Joins a robot's drive axle to its wheel, so that the wheel comes off without disturbing the axle. Sizes run along the axis from the axle's collar, which the part rests against.
- Axle: 7.98 mm, ending at 15, cross-drilled for a 3 x 24 mm spring pin at 6.
- Wheel: back face at 12, bore 12.3, inside a recess 34 mm wide and 6 deep.
- Wheel screws: four M4 on a 22 mm circle, reaching 10 mm past the wheel's back face.
- A cap enters the same wheel bore from outside, down to 20.
- Loads: 1.2 N m; 235 N radially at 15.
- Outdoors, dry weather; 40 a year, two to a robot.

The wheel's recess allows 34 mm, so the flange is 32 mm across and 12 mm long. That leaves 3 mm outside each M4 thread and hides the ends of the 24 mm pin 4 mm below the surface. A 12 mm spigot, 4 mm long, centres the wheel, so the screws only clamp and drive it: 1.2 N m / 11 mm = 109 N, shared by four.

The pin carries the torque into the axle, 1.2 N m / 4 mm = 300 N, and also keeps the hub on. Its hole runs midway between the threads, with about 4 mm of metal to each.

I turn it from 6061-T6 bar. Spigot, face and bore are cut in one chucking, so the wheel runs true to the axle. The threads and the cross hole follow on the mill. Chamfers of 0.5 mm lead the axle and the wheel in.

The model, in CadQuery:

```python
"""Wheel hub."""

import math
import cadquery as cq

LEAD_IN = 0.5  # chamfer on the flange's edges, the spigot's end and the bore's mouth at the collar
BOLT_CIRCLE = 22
HUB_D, HUB_L, SPIGOT_D, SPIGOT_L = 32, 12, 12, 4
AXLE_D = 8
PIN_D = 3


def polar(radius, angle):
    return radius * math.cos(math.radians(angle)), radius * math.sin(math.radians(angle))


WHEEL_SCREWS = [polar(BOLT_CIRCLE / 2, 45 + 90 * k) for k in range(4)]

spigot = cq.Workplane("XY").circle(SPIGOT_D / 2).extrude(HUB_L + SPIGOT_L).faces(">Z").edges().chamfer(LEAD_IN)
pin = cq.Workplane("XZ", origin=(0, 0, HUB_L / 2)).circle(PIN_D / 2).extrude(HUB_D, both=True)

hub = (
    cq.Workplane("XY")
    .circle(HUB_D / 2)
    .extrude(HUB_L)
    .edges("%CIRCLE")
    .chamfer(LEAD_IN)
    .union(spigot)
    .faces("<Z")
    .workplane()
    .hole(AXLE_D)
    .faces("<Z")
    .edges(cq.selectors.RadiusNthSelector(0))
    .chamfer(LEAD_IN)
    .faces("<Z")
    .workplane()
    .pushPoints(WHEEL_SCREWS)
    .hole(4)
    .cut(pin)
)

result = hub
```
